We need the insulation round one live bar of a 400 V power track. Heights are from the bar's underside, lengths from the middle of the metal housing, in mm.

The bar is 11.5 wide and 37.5 high with 4.5 top corners, and has a 4.7 slot open below for a plug blade. The earthed cell round it is 16 wide at the top, with its ceiling at 40. It widens to 20.5 near the bottom, where two feet, 14.5 apart, offer ledges at −2; the feet are 3 thick. A cover closes the track at −12.

Lengthwise, the housing ends at ±592. Cover the bar at least 20 beyond that at both ends; a wall stands at −622.5, and the rear is open. A fixed tooth, 3.5 thick, crosses the bar's top at +623.25, reaching down to 35, and must locate the liner too. Temperature swings 60 K. A 12 mm finger must not enter from below. 80,000 a year.

A constant section 1.2 m long calls for extrusion, and live parts call for a flame-retardant plastic: polycarbonate V0, vacuum-sized and cut to 1,246.5. The inside is 12 x 38, so the bar slides in with 0.25 a side and 0.5 above. Walls of 1.5 make it 15 wide, leaving 0.5 a side in the cell's top.

The bar stands on two ledges 2 thick. Ears 19 across rest 2.25 on each foot. Below them a skirt runs down to −12 and ends in a mouth of 6, with bevelled lips: wide enough for the blade, half a finger's width.

One notch, 4.5 long, takes the tooth near the rear end. Everything else slides. Against aluminium the liner grows 1,240 x 45e-6 x 60 = 3.3 mm, and its front end stops 5 short of the wall.

CAD program (CadQuery, mm):

```python
"""Liner. Its origin is at the bar's underside and at the middle of its own length, 5.75 to the rear (+Y) of the housing's middle."""

import cadquery as cq

LENGTH = 1200
WALL, PLAY, EDGE_R = 2.5, 0.25, 0.5
BAR_W, BAR_H, BAR_R, BAR_Z = 11.5, 37.5, 4.5, 14
COLLAR_L = 25
TOOTH_T, NOTCH_W, NOTCH_DEPTH = 3.5, 4.5, 3  # the one fixed point of each busbar and liner, at the rear plate
NOTCH_Y = LENGTH / 2 + COLLAR_L - TOOTH_T / 2
MOUTH_W = 6  # for the tap-off's blades
LINER_T, SKIRT_T, LINER_Z = 1.5, 2, 2  # inside the housing but for their mouths
LINER_FLOAT, LINER_TAIL = 5, 4  # short of the wall at the front, and past the tooth's outer face at the rear
LINER_L = LENGTH + 2 * COLLAR_L - WALL - LINER_FLOAT + LINER_TAIL
LINER_Y = LENGTH / 2 + COLLAR_L + LINER_TAIL - LINER_L / 2
LINER_W = BAR_W + 2 * (PLAY + LINER_T)
HEAD_ROOM = 0.5  # over the bar, which stands on the ledges
THROAT_W, LEAD_IN = 8, 1  # behind and before the lips
EAR_W = 19  # over the ears that lie on the housing's webs
STANDING = (True, True, False)


def mirrored(half):
    return [(-x, z) for x, z in reversed(half)]


def round_topped(width, height, radius):
    return (
        cq.Workplane("XY")
        .box(width, LINER_L, height, centered=STANDING)
        .edges("|Y and >Z")
        .fillet(radius)
    )


def liner_body():
    # The bar stands on the two ledges at z = 0. The mouth below them is too narrow for a finger.
    mouth, back, low = MOUTH_W / 2, THROAT_W / 2, LINER_Z - BAR_Z
    skirt = [(EAR_W / 2, low), (EAR_W / 2, low + WALL), (back + SKIRT_T, low + WALL),
             (back + SKIRT_T, -SKIRT_T), (EAR_W / 2, -SKIRT_T), (EAR_W / 2, 0)]

    # Half of the throat; the rounds of the lip run straight into each other.
    throat = (
        cq.Workplane("XZ")
        .moveTo(0, low)
        .lineTo(mouth + LEAD_IN, low)
        .lineTo(mouth, low + LEAD_IN)
        .lineTo(mouth, low + WALL - EDGE_R)
        .tangentArcPoint((EDGE_R, EDGE_R))
        .tangentArcPoint((EDGE_R, EDGE_R))
        .lineTo(back, -SKIRT_T - LEAD_IN)
        .lineTo(mouth, -SKIRT_T)
        .lineTo(mouth, 0)
        .lineTo(0, 0)
        .close()
        .extrude(LINER_L / 2, both=True)
    )

    def is_sharp(edge):
        c = edge.Center()
        on_lip = abs(c.x) < back + EDGE_R and abs(c.z - low - WALL) < 2 * EDGE_R
        return c.z < EDGE_R and not on_lip

    return (
        cq.Workplane("XZ")
        .polyline(skirt + mirrored(skirt))
        .close()
        .extrude(LINER_L / 2, both=True)
        .union(round_topped(LINER_W, BAR_H + HEAD_ROOM + LINER_T, BAR_R + PLAY + LINER_T))
        .cut(round_topped(BAR_W + 2 * PLAY, BAR_H + HEAD_ROOM, BAR_R + PLAY))
        .cut(throat)
        .cut(throat.mirror("YZ"))
        .edges("|Y")
        .filter(is_sharp)
        .fillet(EDGE_R)
    )


notch = (
    cq.Workplane("XY")
    .box(LINER_W, NOTCH_W, 2 * NOTCH_DEPTH, centered=STANDING)
    .translate((0, NOTCH_Y - LINER_Y, BAR_H - NOTCH_DEPTH))
)

result = liner_body().cut(notch)
```
